Where the mains cord leaves a hand sander it is bent in every direction all day, and this part must spread that bend over at least five cord diameters, 31 mm, outside the housing. The cord is 6.2 mm across and is threaded through. Measured inwards from the housing's end face, a 12 mm round opening runs through a 3.5 mm wall; behind it is a free space up to a rib at 6.3 mm, which has an 8.2 mm hole for the cord. The housing is in two halves that close round the opening. A separate clamp takes the pull on the cord, but the guard itself must not come out or slip inwards. It meets dust and workshop temperatures up to 40 °C, and 100,000 are needed each year.

Bending has to start gently at the tip and fade towards the housing. The guard is therefore a soft TPE tube that stands 45 mm out, well over the 31 mm asked. It tapers from 12 to 10.5 mm outside, while the bore opens from 6.4 to 7.4 mm. The wall falls from 2.8 mm to about 1.6 mm, so the tip yields first, and its outer edge is rounded.

A flange 16 mm across and 2.5 mm thick sits between wall and rib, where there is 2.8 mm. It overlaps the opening by 2 mm all round, so the guard can go neither out nor in once the halves are closed, and it needs no fastener.

It is injection moulded and pulled along its bore. The widening bore lets the core draw out towards the tip.

The part in OpenSCAD (millimetres):

```openscad
// Cord guard.

$fn = 96;

HEAD_WALL = 3.5;
GUARD_L = 45;
GUARD_D = 12;
GUARD_TIP = 10.5;
GUARD_FLANGE = 16;
GUARD_FLANGE_T = 2.5;
CORD_D = 6.2;
TIP_R = 1;

seat = -HEAD_WALL - 0.1;
bore = CORD_D / 2 + 0.1;

// rounded outer edge of the tip, tangent to the tapered wall and the end face
taper = atan((GUARD_D - GUARD_TIP) / 2 / (GUARD_L - seat));
tip_x = GUARD_TIP / 2 - TIP_R * (1 - sin(taper)) / cos(taper);
steps = $fn / 4;
tip_arc = [
    for (i = [0:steps])
        let (a = taper + (90 - taper) * i / steps)
        [tip_x + TIP_R * cos(a), GUARD_L - TIP_R + TIP_R * sin(a)]
];

module guard() {
    rotate_extrude()
        polygon(concat(
            [
                [bore, seat - GUARD_FLANGE_T],
                [GUARD_FLANGE / 2, seat - GUARD_FLANGE_T],
                [GUARD_FLANGE / 2, seat],
                [GUARD_D / 2, seat]
            ],
            tip_arc,
            [[bore + 0.5, GUARD_L]]
        ));
}

guard();
```
